The body of a motor's optical encoder sits at z = 0 in a 93 mm dish, centred by a 30 mm bore and held by four M4 screws at radius 40.8 mm on the diagonals, where it must turn 3° either way to set its zero. It holds two 8 × 22 × 7 mm bearings, 1.2 mm apart and starting at z = 9.3, for a shaft with an 18 mm head below them; that shaft's 48 mm glass disc has its underside at z = 27.5 and needs a 7 × 7 × 0.5 mm reticle 0.4 mm below it at radius 20 mm and 180°, lit from beneath through a 6 mm lens by a 4.7 mm lamp wired to the board. A 66 mm board lies at z = 30.5 on three M3 screws at radius 29 mm and 30°, 150° and 270°, under a cover of 68.6 mm bore; it runs at 100 °C, 3,000 a year.

So many seats in one small body suit a pressure die casting in A380, with only the fitting faces machined.

A hub for the bearings and a 68 mm outer wall are joined by a 3 mm web. The hub's throat is 20 mm, so the shaft's head turns freely. Three bosses carry the board and clear the disc by about 1.5 mm.

The 0.4 mm reading gap is the critical size. A barrel on the web holds lamp and lens, and the reticle lies in a milled channel across its top, 7.03 mm wide with its floor at z = 26.6. The channel is cut from the bearing seats' axis and from the shoulder under the lower bearing, which sets the disc's height, so casting scatter doesn't reach the gap.

The 91 mm flange has slots with 5 mm of travel: 2.5 mm at radius 40.8 is 3.5° either way. A 5 mm hole in the web takes a grommet for the lamp's wires.

The model, in OpenSCAD:

```openscad
// Encoder housing.

$fn = 96;
eps = 0.01;

DIAGONALS = [45, 135, 225, 315];
STOCK = 0.6;
GROMMET_PANEL = 1.5;
LAMP_GROMMET = [5, 3, 8, 1.5];
M3_THREAD = 7;
M4_CLEAR = 4.5;
SMALL_WAVE = [21.6, 17.8, 0.3, 1.2];
FIT = 0.03;  // play of the spigot, the bearings' seats and the reticle's channel
ENCODER_SPIGOT_D = 30;
ENCODER_SPIGOT_L = 3;
ENCODER_FLANGE_D = 91;
ENCODER_FLANGE_T = 4;
ENCODER_SCREW_R = 40.8;
ZERO_TRAVEL = 5;  // of each screw in its slot: the zero can be set by 3.5 degrees either way
ENCODER_D = 68;
ENCODER_WALL = 3;
ENCODER_WEB = 14.5;
ENCODER_THROAT = 20;
SMALL_BEARING = [8, 22, 7];  // 608
SMALL_BEARING_AT = 9.3;
SPACER_AT = SMALL_BEARING_AT + SMALL_BEARING[2];
SPACER_T = SMALL_WAVE[3];
DISC_HUB_AT = SPACER_AT + SPACER_T + SMALL_BEARING[2];
DISC_AT = DISC_HUB_AT + 3;
LAMP_R = 20;
LAMP_ANGLE = 180;
LAMP_D = 4.7;
LENS = [6, 1.5, 0.96];  // across, rim, bulge
MASK = [7, 7, 0.5];
READ_GAP = 0.4;
MASK_AT = DISC_AT - READ_GAP - MASK[2];
LENS_AT = MASK_AT - 2.75;
BARREL_TOP = MASK_AT + 0.4;
MASK_CHANNEL = MASK[0] + FIT;
LAMP_WIRE_R = 25.7;
LAMP_WIRE_ANGLE = 210;
BOARD_AT = DISC_AT + 3;
BOARD_SCREW_R = 29;
BOARD_ANGLES = [30, 150, 270];

function xy(c) = [c[0], c[1]];
function unit(v) = v / norm(v);

// Points of the arc that rounds corner p between its neighbours a and b.
function arc(a, p, b, r, steps = 16) =
    let (u = unit(a - p), v = unit(b - p),
         half = acos(u * v) / 2,
         centre = p + unit(u + v) * r / sin(half),
         start = p + u * r / tan(half) - centre,
         from = atan2(start[1], start[0]),
         sweep = -sign(cross(u, v)) * (180 - 2 * half))
    [for (i = [0 : steps]) let (t = from + sweep * i / steps) centre + r * [cos(t), sin(t)]];

// Half a section, through corners [r, z] or [r, z, fillet].
module profile(corners) {
    n = len(corners);
    polygon([for (i = [0 : n - 1])
        each len(corners[i]) == 3
            ? arc(xy(corners[(i + n - 1) % n]), xy(corners[i]), xy(corners[(i + 1) % n]), corners[i][2])
            : [corners[i]]]);
}

// Places round the axis, each with its x pointing outward.
module ring(r, angles, z = 0) {
    for (a = angles)
        rotate(a) translate([r, 0, z]) children();
}

// Tapered pin or boss that rises along z.
module pin(d, depth, draft) {
    cylinder(h = depth, r1 = d / 2, r2 = d / 2 - depth * tan(draft));
}

// Hole that sinks against z.
module hole(d, depth) {
    translate([0, 0, -depth]) cylinder(h = depth + 1, d = d);
}

// Tapped hole: d across to its depth, then as drilled, with the drill's point.
module tapped_hole(d, depth, drill, deep) {
    rotate_extrude()
        profile([[0, 1], [d / 2, 1], [d / 2, -depth], [drill / 2, -depth], [drill / 2, -deep],
                 [0, -deep - drill / 2 * tan(20)]]);
}

ENCODER_SPIGOT = [
    [(ENCODER_SPIGOT_D - FIT) / 2 - 0.5, -ENCODER_SPIGOT_L],
    [(ENCODER_SPIGOT_D - FIT) / 2, 0.5 - ENCODER_SPIGOT_L],
    [(ENCODER_SPIGOT_D - FIT) / 2, 0]
];
SMALL_SEAT_R = (SMALL_BEARING[1] + FIT) / 2;  // a wave spring holds the outer rings apart while they are bonded in
ENCODER_BORE = [
    [0, DISC_HUB_AT + eps],
    [SMALL_SEAT_R + 0.4, DISC_HUB_AT + eps],
    [SMALL_SEAT_R + 0.4, DISC_HUB_AT],
    [SMALL_SEAT_R, DISC_HUB_AT - 0.4],
    [SMALL_SEAT_R, SMALL_BEARING_AT],
    [ENCODER_THROAT / 2, SMALL_BEARING_AT],
    [ENCODER_THROAT / 2, -ENCODER_SPIGOT_L - 1],
    [0, -ENCODER_SPIGOT_L - 1]
];

// A hub and an outer wall, joined by a web that carries the barrel for lamp, lens and reticle.
module encoder_casting() {
    hub = ENCODER_SPIGOT_D / 2 + STOCK;
    wall = ENCODER_D / 2;
    top = BOARD_AT + STOCK;
    web = ENCODER_WEB + ENCODER_WALL;
    inner = wall - ENCODER_WALL;
    foot = -ENCODER_SPIGOT_L - STOCK;
    rib = [4.5, 8];
    rib_h = DISC_HUB_AT - web + 1;
    rib_taper = 2 * rib_h * tan(3);

    difference() {
        union() {
            rotate_extrude($fn = 240)
                profile([
                    [ENCODER_THROAT / 2 - 0.4, foot],
                    [hub - 0.2, foot],
                    [hub + 0.6, ENCODER_WEB, 1],
                    [inner - 0.2, ENCODER_WEB, 1],
                    [inner + 0.5, -STOCK],
                    [ENCODER_FLANGE_D / 2, -STOCK],
                    [ENCODER_FLANGE_D / 2 - 0.3, ENCODER_FLANGE_T],
                    [wall + 0.3, ENCODER_FLANGE_T, 1],
                    [wall - 0.2, top],
                    [inner + 0.4, top],
                    [inner - 0.2, web, 1],
                    [hub - 0.8, web, 1],
                    [hub - 1.1, DISC_HUB_AT],
                    [SMALL_BEARING[1] / 2 - 0.3, DISC_HUB_AT],
                    [SMALL_BEARING[1] / 2 - 0.9, SMALL_BEARING_AT + STOCK],
                    [ENCODER_THROAT / 2 - 0.9, SMALL_BEARING_AT + STOCK]
                ]);
            ring(BOARD_SCREW_R, BOARD_ANGLES, web - 1)
                pin(8, top - web + 1, 2.5);
            ring(LAMP_R, [LAMP_ANGLE], web - 1)
                pin(11.5, BARREL_TOP - web + 1, 3);
            // joins the barrel to the hub
            ring(hub - 0.5, [LAMP_ANGLE], web - 1)
                linear_extrude(height = rib_h, scale = [1 - rib_taper / rib[0], 1 - rib_taper / rib[1]])
                    square(rib, center = true);
        }
        ring(LAMP_WIRE_R, [LAMP_WIRE_ANGLE], web + 1)
            rotate([180, 0, 0])
                pin(LAMP_GROMMET[2] + 1.5, ENCODER_WALL + 1 - GROMMET_PANEL, 5);
    }
}

difference() {
    encoder_casting();

    translate([0, 0, BOARD_AT])
        cylinder(h = STOCK + 1, d = ENCODER_D + 2);
    rotate_extrude($fn = 240)
        profile(concat([[0, -5], [0, -ENCODER_SPIGOT_L]], ENCODER_SPIGOT, [[50, 0], [50, -5]]));
    rotate_extrude($fn = 240)
        profile(ENCODER_BORE);

    ring(ENCODER_SCREW_R, DIAGONALS, -eps)
        linear_extrude(height = ENCODER_FLANGE_T + 2 * eps)
            hull()
                for (y = [-1, 1] * ZERO_TRAVEL / 2)
                    translate([0, y]) circle(d = M4_CLEAR);

    ring(BOARD_SCREW_R, BOARD_ANGLES, BOARD_AT)
        tapped_hole(3, M3_THREAD + 1, 2.5, M3_THREAD + 4);

    ring(LAMP_R, [LAMP_ANGLE], BARREL_TOP) {
        hole(LAMP_D + 0.1, BARREL_TOP - ENCODER_WEB + eps);
        hole(LENS[0] + 0.05, BARREL_TOP - LENS_AT);
    }
    // sets the reticle's gap, radius and angle
    ring(LAMP_R, [LAMP_ANGLE], MASK_AT)
        translate([-MASK_CHANNEL / 2, -6, 0]) cube([MASK_CHANNEL, 12, 1]);

    ring(LAMP_WIRE_R, [LAMP_WIRE_ANGLE], ENCODER_WEB + ENCODER_WALL)
        hole(LAMP_GROMMET[0], ENCODER_WALL + eps);
}
```
